Each of three grinding heads has a slide for its spindle and motor; the same slide must also work upside down. From the wheel's centre, y along the spindle to the rear, a column guides it between faces at y = 245 and 277 and at x = ±130, over 540 mm, for 60 mm of travel. The spindle's housing, 100 mm in diameter, ends at y = 601; caps 100 long clamp it at y = 188 and 490, with M10 screws at x = ±66, 28 mm before and behind each cap's centre. The motor's plate lies at y = 620 on M10 screws at x = ±36, z = -72 and -102; the motor, 220 in diameter and 320 long, points forward from it at z = -240. The height screw's bracket needs M10 at x = ±32, y = 261, and the way wipers M5 at x = ±101 and ±121, y = 261, on whichever end is up. The wheel takes 300 N vertically from the work and 100 N along it; about 1,700 N, centred near y = 350, hangs on the screw at y = 190. The ways are greased at x = ±123 through keep strips, which reach 15 mm over the slide's rear edges; 120 a year.

Plate, spindle saddle and motor pad are one casting in GJL-300, which damps vibration and can be scraped. Sand casting suits 120 a year. All three are cut in one set-up, so the spindle lies square to its travel.

- **Length:** 480 mm plus 60 of travel makes 540, so the slide never leaves its ways. The weight, 160 mm behind the screw, gives 272 N m, and the wheel's 300 N, 190 mm in front of it, adds 57: in all 329 N m, or 685 N at each end. Over 100 mm of the two keep strips that is under 0.5 N/mm², light for greased ways.
- **Fit:** the edges are 31.96 mm thick in a space of 32.
- **Saddle:** the seats' centres are 302 mm apart, which limits the front one to 300 x 490 / 302 = 487 N. Between and behind them the bore opens to 106 mm, so the housing touches only under the caps.
- **Both ends** are drilled alike, because either may be on top.
- **Opening:** a 130 mm hole in front of the motor feeds its fan and takes a sling.
- **Grease:** passages lead through the plate to its front faces and edges.

CAD program (build123d, mm):

```python
"""Slide. Grease comes from the keep strips, and passes through the plate to the front faces and the edges."""

import math
from build123d import *

DRAFT = 1.5  # degrees
SLIP = 0.02
GREASE_D, GROOVE_W, GROOVE_DEPTH = 5, 4, 1
WAY_Y = 245
KEEP_Y = 277
SLIDE_W, SLIDE_Z = 260, (-395, 85)  # from the spindle's axis; the motor lies toward -z
GIB_Y = (WAY_Y + KEEP_Y) / 2
SLIDE_GROOVE_L = 440
WAY_X = 92
GREASE_X = 123
WIPER_SCREWS_X = (101, 121)
SLIDE_FACES = (WAY_Y + SLIP, KEEP_Y - SLIP)
SLIDE_SWELL = 5.5
SLIDE_LAND_X = WAY_X - 4
SADDLE_W = 160
CAP_L = 100
CAPS_Y = (188, 490)
CAP_SCREWS = [(x, y) for x in (-66, 66) for y in (-28, 28)]
MOTOR_Y = 620
BELT_CENTRES = 240
SADDLE_RELIEFS = [(CAPS_Y[0] + CAP_L / 2, CAPS_Y[1] - CAP_L / 2), (CAPS_Y[1] + CAP_L / 2, MOTOR_Y)]
PLATE_BOLTS_X = (-36, 36)
PLATE_BOLTS_Z = (-102, -72)
PLATE_BOLTS = [(x, z) for x in PLATE_BOLTS_X for z in PLATE_BOLTS_Z]
MOTOR_PAD_Z = -115
HOUSING_D = 100
BRACKET_SCREW_X = 32
G18, G14, G38, G12 = 9.73, 13.16, 16.66, 20.96
PITCH = {4: 0.7, 5: 0.8, 6: 1, 8: 1.25, 10: 1.5, 12: 1.75, 16: 2, 20: 2.5, G18: 0.907, G14: 1.337, G38: 1.337, G12: 1.814}
ADD, CUT = Mode.ADD, Mode.SUBTRACT
RIGHT = (1, 0, 0)
REAR = (0, 1, 0)
UP = (0, 0, 1)
CENTRE = [(0, 0)]


def ends(span):
    return sorted(span) if isinstance(span, (tuple, list)) else (-span / 2, span / 2)


def inset(span, by):
    low, high = ends(span)
    return low + by, high - by


def both_sides(half):
    """A whole outline from its half on the positive side."""
    return half + [(-u, *rest) for u, *rest in reversed(half)]


def lean(depth):
    """How far a face with draft falls back over that depth."""
    return depth * math.tan(math.radians(DRAFT))


def across(axis, level):
    """The plane across an axis at that level, and the way of the axis."""
    return {"x": (Plane.YZ.offset(level), RIGHT), "y": (Plane.XZ.offset(-level), REAR), "z": (Plane.XY.offset(level), UP)}[axis]


def outline(corners):
    """A sketch through corners (u, v) or (u, v, radius)."""
    with BuildSketch(mode=Mode.PRIVATE) as sketch:
        with BuildLine():
            Polyline([c[:2] for c in corners], close=True)
        make_face()
        for u, v, radius in (c for c in corners if len(c) == 3 and c[2]):
            fillet(sketch.vertices().sort_by_distance((u, v, 0))[0], radius)
    return sketch.sketch


def pull(sketch, axis, span, mode=ADD):
    low, high = ends(span)
    plane, way = across(axis, low)
    add(extrude(plane * sketch, high - low, dir=way, mode=Mode.PRIVATE), mode=mode)


def prism(axis, corners, span, mode=ADD):
    pull(outline(corners), axis, span, mode)


def block(x, y, z, mode=ADD):
    spans = [ends(s) for s in (x, y, z)]
    with Locations(tuple(low for low, _ in spans)):
        Box(*(high - low for low, high in spans), align=Align.MIN, mode=mode)


def rounds(axis, d, span, at=CENTRE, mode=ADD):
    with BuildSketch(mode=Mode.PRIVATE) as sketch, Locations(*at):
        Circle(d / 2)
    pull(sketch.sketch, axis, span, mode)


def holes(axis, d, span, at=CENTRE):
    rounds(axis, d, span, at, CUT)


def tapped(axis, m, face, depth, at=CENTRE):
    """Blind threads from a face; a negative depth runs against the axis. The drill goes three pitches further."""
    holes(axis, m, (face, face + depth), at)
    holes(axis, round(m - PITCH[m], 1), (face, face + depth + math.copysign(3 * PITCH[m], depth)), at)


def slots(axis, width, length, angle, span, at=CENTRE, mode=CUT):
    with BuildSketch(mode=Mode.PRIVATE) as sketch, Locations(*at):
        SlotCenterToCenter(length, width, rotation=angle)
    pull(sketch.sketch, axis, span, mode)


def slide_casting():
    """Plate, saddle for the spindle and pad for the motor in one casting, parted on x = 0. Head 2 has it upside down."""
    half, nose, web = SADDLE_W / 2, CAPS_Y[0] - CAP_L / 2, inset((WAY_Y, KEEP_Y), -SLIDE_SWELL)
    with BuildPart() as part:
        prism("y", [(0, -73), (40, -72, 10), (half, -38, 10), (half, 0), (-half, 0), (-half, -38, 10), (-40, -72, 10)], (nose, MOTOR_Y))
        rib = [(KEEP_Y, -60), (KEEP_Y, MOTOR_PAD_Z - 25), (KEEP_Y + 25, MOTOR_PAD_Z, 20), (MOTOR_Y, MOTOR_PAD_Z), (MOTOR_Y, -60)]
        prism("x", rib, 20)
        prism("y", both_sides([(18, -60), (18, -72.6), (10, -72.8, 6), (10, -90)]), (KEEP_Y, MOTOR_Y))
        prism("z", [(0, MOTOR_Y - 32), (half, MOTOR_Y - 32 + lean(half), 6), (half, MOTOR_Y), (-half, MOTOR_Y), (-half, MOTOR_Y - 32 + lean(half), 6)], (MOTOR_PAD_Z, 0))
        edge = inset(web, lean(SLIDE_W / 2))
        prism("z", [(0, web[0]), *[(SLIDE_W / 2, y) for y in edge], (0, web[1]), *[(-SLIDE_W / 2, y) for y in edge[::-1]]], SLIDE_Z)
        for relief in SADDLE_RELIEFS:
            holes("y", HOUSING_D + 6, relief)
        holes("y", 130, web, [(0, -BELT_CENTRES)])  # air for the motor's fan, and a place for the sling
    return part.part


(front, rear), middle = SLIDE_FACES, sum(SLIDE_Z) / 2
passages = [(x, middle) for x in (-GREASE_X, GREASE_X)]
with BuildPart() as part:
    add(slide_casting())
    for side in (-1, 1):
        for face in ((front - 20, front), (rear, rear + 20)):
            block((side * SLIDE_LAND_X, side * SLIDE_W), face, SLIDE_Z, CUT)
        block((side * (SLIDE_W / 2 - SLIP), side * SLIDE_W), SLIDE_FACES, SLIDE_Z, CUT)
        holes("x", GREASE_D - 2, (side * GREASE_X, side * SLIDE_W), [(GIB_Y, middle)])
    holes("y", GREASE_D, SLIDE_FACES, passages)
    slots("y", GROOVE_W, SLIDE_GROOVE_L, 90, (front, front + GROOVE_DEPTH), passages)
    holes("y", HOUSING_D, (0, MOTOR_Y))
    tapped("z", 10, 0, -20, [(x, cap + y) for cap in CAPS_Y for x, y in CAP_SCREWS])
    tapped("y", 10, MOTOR_Y, -21, PLATE_BOLTS)
    for face, way in zip(SLIDE_Z, (1, -1)):
        tapped("z", 10, face, way * 23, [(side * BRACKET_SCREW_X, GIB_Y) for side in (-1, 1)])
        tapped("z", 5, face, way * 13, [(side * x, GIB_Y) for x in WIPER_SCREWS_X for side in (-1, 1)])

result = part.part
```
